- One of two flat members, front and rear, between which a small humanoid's four torso drives are held. 20,000 a year.
- Datum: midway between the hip axes; x across, z up (mm).
- Hip drives: axes at x ±25.5, z 0. Each has screw holes 14.5 above its axis, and 27 above it at 7 to either side. Round the axis, in the member's own plane, a part of 9.75 radius turns.
- Shoulder brackets: M2 threads at (±35.5, 34.5) and (±30.5, 39.5).
- Circuit board, rear only: four M2 standoffs with 3 of thread, at x ±22, z 34 and 67.
- Battery tray: 29.9 wide, up to z 30.9, passes through.
- Leads: those of the two shoulder drives pass through the rear member at x ±10.5, z 57 to 62. Those to the head and the chest light cross over the top edge, within x ±12, from z 73 up.
- Body covers rest on the outer face and on two upper corners at x ±28, z 77.5.
- Load: a stalled hip drive gives 1.27 N·m, shared by both members.
- Sheet in this product is 1.5 thick.

All interfaces lie in one plane, so this is a flat blank. 5052-H32 is stiff for its weight, and stamping makes outline and holes together.

Front and rear are the same piece. The four board holes are needed only behind, but one tool serves both. They have collars 1 mm high, so M2 gets 2.5 mm of thread instead of 1.5.

Half a stall, 0.64 N·m, acts between the hip drive's lower screw and the upper pair, 12.5 mm apart. That is 51 N, or 17 MPa of bearing pressure on a 2 mm screw in 1.5 mm sheet.

Below each lower screw the plate ends in a rounded point, 1.8 mm clear of the turning part. A notch 30.2 mm wide, up to z 32, takes the battery tray. A window of 30 × 24 mm higher up passes the shoulder drives' leads behind, and saves nearly 3 g. The top corners run up to x ±28, z 77.5 as seats for the covers; between them the edge dips to z 72.5, under the leads to the head and the chest light.

The part in FreeCAD (millimetres):

```python
"""Torso plate, drawn flat: y here is the brief's z, and the thickness runs along z. Front and rear plate are alike; the battery's tray lies in the notch."""

import math
import FreeCAD as App
import Part
from FreeCAD import Vector

HIP_X = 25.5                  # hip roll axes from the middle; the torso's origin lies between them
SHOULDER_Z = 61
TAIL = 30
FLANK = 10
PAD_TIP, PAD_CORNER = 11.5, 19
TIP_HOLE, TAIL_HOLES = (14.5, 0), [(27, 7), (27, -7)]
T = 1.5
CLEAR = 2.2
M2 = 2
COLLAR_D, COLLAR_H = M2 + T, 1          # each tapped hole has an extruded collar
BRACKET_HOLES = [(35.5, 34.5), (30.5, 39.5)]    # (x, z) in the torso plates
CRADLE_TOP = SHOULDER_Z - TAIL - 0.1
EAR_X, EAR_Z = 28, 77.5                 # the torso plates' upper corners, on which the shells sit
BOARD_Z = 41.5
BOARD_HOLES = [(x, z) for z in (-7.5, 25.5) for x in (-22, 22)]
BOARD_POSTS = [(x, BOARD_Z + z) for x, z in BOARD_HOLES]        # the lower two also take the back's screws


def both(half):
    """A symmetric outline from its half at u >= 0."""
    return [*half, *[(-p[0], *p[1:]) for p in half[::-1] if p[0]]]


def outline(level, points):
    """A closed wire through corners (u, v, radius)."""
    flat = [Vector(u, v, level) for u, v, r in points]
    corners = []
    for k, p in enumerate(flat):
        r = points[k][2]
        a = (flat[k - 1] - p).normalize()
        b = (flat[(k + 1) % len(flat)] - p).normalize()
        half, middle = a.getAngle(b) / 2, (a + b).normalize()
        corners.append([p + a * (r / math.tan(half)), p + middle * (r / math.sin(half) - r), p + b * (r / math.tan(half))])
    edges = []
    for c, following in zip(corners, corners[1:] + corners[:1]):
        edges.append(Part.Arc(*c).toShape())
        edges.append(Part.LineSegment(c[-1], following[0]).toShape())
    return Part.Wire(edges)


def prism(start, end, points):
    """The outline drawn out along z."""
    return Part.Face(outline(start, points)).extrude(Vector(0, 0, end - start))


def box(u0, u1, v0, v1, r):
    return [(u0, v0, r), (u1, v0, r), (u1, v1, r), (u0, v1, r)]


def post(start, end, place, d):
    """A pin, boss or hole, d across."""
    return Part.makeCylinder(d / 2, end - start, Vector(place[0], place[1], start))


CASE_HOLES = [TIP_HOLE, *TAIL_HOLES]
BAY_X, BAY_Z = HIP_X - FLANK - 0.4, CRADLE_TOP + 1.1
TORSO_PLAN = both([(BAY_X, BAY_Z, 1), (BAY_X, PAD_CORNER + 0.6, 1.5), (HIP_X, PAD_TIP - 0.7, 2.5), (HIP_X + 10.5, PAD_CORNER + 0.6, 2), (HIP_X + 10.5, 28, 2),
                   (39.5, 31, 2), (39.5, 43.5, 2), (EAR_X, 47, 3), (EAR_X, EAR_Z, 1), (16, EAR_Z, 1), (13, 72.5, 2)])
TORSO_CLEAR = [p for s in (-1, 1) for p in (*[(s * HIP_X + y, x) for x, y in CASE_HOLES], *[(s * x, z) for x, z in BRACKET_HOLES])]
TORSO_WINDOW = box(-15, 15, 41, 65, 3)

plate = prism(0, T, TORSO_PLAN).multiFuse([post(T - 0.1, T + COLLAR_H, p, COLLAR_D) for p in BOARD_POSTS])
plate = plate.cut([prism(-1, 3, TORSO_WINDOW), *[post(-1, 3, p, CLEAR) for p in TORSO_CLEAR], *[post(-1, 3, p, M2) for p in BOARD_POSTS]])

result = plate.removeSplitter()
Part.show(result)
```
